This small shaft joins a motor's shaft to the glass disc of its optical encoder. Distances run rearward from the motor shaft's end face.

- Motor shaft: a central 7 mm hole, 8 deep, with an M4 thread beyond it to 18.
- Two 10 × 19 × 5 bearings begin at 3.5 and 12.5. A spring pushes their outer rings apart with 25 N, and the shaft must hold the inner rings against it. The inner rings are 12.9 across.
- Glass disc: bore 12, 44 across, 1 thick, front face at 21.5. A reticle stands only 0.2 in front of it.
- Circuit board: 13 mm hole, from 26 to 27.6.
- Leads cross the axis at 39.

With the board in place, a fitter must be able to turn the disc to its zero and hold it there while fastening the shaft. Speed reaches 2000 rpm; 3,000 a year.

The 0.2 mm gap allows the disc almost no wobble. Its 20 mm seat is therefore turned while the shaft is held by the bearing journal. Stainless 303 turns cleanly and will not shed rust onto the optics.

A 6.98 mm nose, 7 mm long, centres the shaft in the motor's hole. One M4 screw runs through a 4.5 mm bore and draws it in; its head is sunk in the rear end.

The journal is 10.005 mm. The rear inner ring rests against a 12.5 mm neck, which stays within that ring's width. The front one rests on a circlip in a 9.6 mm groove. Between them they hold the spring's 25 N.

Behind the disc, an 11.96 mm stem passes through the board. Its last 5 mm, from 28.5 to 33.5, is a 10 mm hexagon. A box spanner holds the zero there while a key through it tightens the screw.

The part in build123d (millimetres):

```python
"""Encoder shaft.

A size that ends in _AT is a distance behind the motor's flange face. The motor shaft's end face, z = 0 of this part, lies at 290.
"""

from build123d import *

CLEAR = {2: 2.4, 2.5: 2.9, 3: 3.4, 4: 4.5, 5: 5.5, 10: 11}
SLIP = 0.04
ENCODER_BEARING = (10, 19, 5)  # 6800
ENCODER_WAVE = dict(outside=18.6, bore=15.3, t=0.25, high=1)  # 1.9 high when free, 25 N as fitted
ENCODER_CLIP = dict(groove=9.6, t=1, lug=3.3, back=1.8, hole=1.5, wide=3, gap=2.4)  # DIN 471 10 x 1
CLIP_PLAY = 0.1
SHAFT_TAIL_AT = 290
SEAT_FIT = 0.01  # the journal is over size by half of this, k5
NOSE_D = 7
NOSE_L = 7
NOSE_SCREW = 4
HOUSING_AT = 308
HOUSING_L = 16
HOUSING_LIP = 1.5
PRELOAD_L = 3
ENCODER_BEARING_AT = HOUSING_AT - HOUSING_L + HOUSING_LIP
PRELOAD_AT = ENCODER_BEARING_AT + ENCODER_BEARING[2]
ENCODER_BEARINGS_AT = (ENCODER_BEARING_AT, PRELOAD_AT + PRELOAD_L + ENCODER_WAVE["high"])
DETECTOR_T = 1
SENSOR = (4.9, 3.9, 1.75)
RETICLE = (6, 5, 0.55)
RETICLE_GAP = 0.2
RETICLE_AT = HOUSING_AT + DETECTOR_T + SENSOR[2]
DISC_AT = RETICLE_AT + RETICLE[2] + RETICLE_GAP
DISC_BORE = 12
DISC_SEAT_D, DISC_SEAT_T, DISC_NECK_D = 20, 2, 12.5
HEX_AF, HEX_L, HEX_END_AT, HEX_SINK_D, HEX_SINK_DEPTH = 10, 5, 323.5, 7.5, 4.5  # behind the main board, for a box spanner with the screw's key through it


def half_section(*corners):
    """The section of a round piece; each corner is (diameter, z) or (diameter, z, radius)."""
    with BuildSketch(Plane.XZ) as section:
        Polygon(*[(c[0] / 2, c[1]) for c in corners], align=None)
        for d, z, radius in (c for c in corners if len(c) == 3):
            fillet(section.vertices().sort_by_distance((d / 2, z))[0], radius)
    return section.sketch


def encoder_shaft_line():
    """Its outside from nose to tail, before the hexagon is milled, as (diameter, z); z = 0 is the motor shaft's tail."""
    nose, journal, spigot, e = NOSE_D - SLIP / 2, ENCODER_BEARING[0] + SEAT_FIT / 2, DISC_BORE - SLIP, 0.3
    first, seat = ENCODER_BEARING_AT - SHAFT_TAIL_AT, DISC_AT - SHAFT_TAIL_AT
    clip, last, end = first - ENCODER_CLIP["t"] - CLIP_PLAY, ENCODER_BEARINGS_AT[1] + ENCODER_BEARING[2] - SHAFT_TAIL_AT, HEX_END_AT - SHAFT_TAIL_AT
    return [
        (nose - 2 * e, -NOSE_L), (nose, e - NOSE_L), (nose, 0), (journal, 0), (journal, clip), (ENCODER_CLIP["groove"], clip), (ENCODER_CLIP["groove"], first),
        (journal, first), (journal, last), (DISC_NECK_D, last), (DISC_NECK_D, seat - DISC_SEAT_T), (DISC_SEAT_D, seat - DISC_SEAT_T), (DISC_SEAT_D, seat),
        (spigot, seat), (spigot, end - e), (spigot - 2 * e, end)]


line = encoder_shaft_line()
with BuildPart() as shaft:
    revolve(half_section((0, line[0][1]), *line, (0, line[-1][1])), Axis.Z)
    with Locations((0, 0, line[-1][1])):
        CounterBoreHole(CLEAR[NOSE_SCREW] / 2, HEX_SINK_D / 2, HEX_SINK_DEPTH)
    with BuildSketch(Plane.XY.offset(line[-1][1])):
        Circle(DISC_BORE)
        RegularPolygon(HEX_AF / 2, 6, major_radius=False, mode=Mode.SUBTRACT)
    extrude(amount=-HEX_L, mode=Mode.SUBTRACT)

result = shaft.part
```
